- Carries flasks on a shaker, circling on a 12.5 mm radius at up to 500 rpm.
- Datum: centre of the underside.
- Below: four iron posts, 18.6 mm across at the top, at (±125, ±125), with M5 threads. Their tops are at z = −3.5.
- Above: a loose rubber mat, 445 mm square and 2 mm thick, which must lie flat and be kept from sliding off.
- Accessory platforms fit a tray 457 mm square outside. Their M4 hand screws enter the left and right sides at y = ±155, z = 12, and need threads there.
- Load: 223 N, evenly spread. Every added kilogram must be balanced elsewhere.
- Washed, and wiped with 70% ethanol, in air up to 65 °C.
- 400 a year.

Low mass and washing point to aluminium. I choose 5052-H32, which folds well, punched and folded from 2.28 mm sheet and then anodised. Beyond the posts the floor overhangs 104 mm. Under 223 N spread evenly, a plain strip of it sags about 0.2 mm, and the folded rim stiffens it further, so thicker sheet would only add moving mass.

The rim is 20 mm high on all four sides. It keeps the mat in and gives the hand screws a wall to enter. The corners stay open, which avoids welding.

The floor is pressed down 3.5 mm at each post, to meet the post's top. A low M5 button head with its lock washer stands 3.35 mm high and disappears under the mat. Aluminium this thin makes a poor M4 thread for repeated use, so the sides have 5.4 mm holes for pressed-in nuts.

CAD program (CadQuery, mm):

```python
"""Tray."""

import cadquery as cq

SHEET = 2.28
M5_CLEAR = 5.5
CLINCH_HOLE = 5.4
POST = 125
TRAY = 457
RIM = 20
DIMPLE_D = 14
DIMPLE_H = 3.5
KNOB_Y = 155
KNOB_Z = 12
BASED = (True, True, False)
SIDES = (-1, 1)


def four(x, y):
    return [(i * x, j * y) for i in SIDES for j in SIDES]


POSTS = four(POST, POST)


def trough(width, length, z, radius):
    """A block from z up to the rim, with its two bottom edges along Y rounded."""
    return (
        cq.Workplane("XY", origin=(0, 0, z))
        .box(width, length, RIM - z, centered=BASED)
        .edges("|Y and <Z")
        .fillet(radius)
    )


def holes(plane, points, d, depth=8):
    return cq.Workplane(plane).pushPoints(points).circle(d / 2).extrude(depth, both=True)


half, flat = TRAY / 2, TRAY / 2 - 2 * SHEET - 0.5

channel = trough(2 * half, 2 * flat, 0, 2 * SHEET).cut(
    trough(2 * (half - SHEET), 2 * flat, SHEET, SHEET)
)
tray = channel.union(channel.rotate((0, 0, 0), (0, 0, 1), 90))

# dimples sink the screws under the mat
cone = cq.Solid.makeCone(DIMPLE_D / 2, DIMPLE_D / 2 + DIMPLE_H, DIMPLE_H)
dimples = (
    cq.Workplane("XY", origin=(0, 0, -DIMPLE_H))
    .pushPoints(POSTS)
    .eachpoint(lambda loc: cone.moved(loc))
)
tray = tray.union(dimples).cut(dimples.translate((0, 0, SHEET)))

tray = tray.cut(holes("XY", POSTS, M5_CLEAR))
tray = tray.cut(holes("YZ", [(s * KNOB_Y, KNOB_Z) for s in SIDES], CLINCH_HOLE, TRAY))

result = tray
```
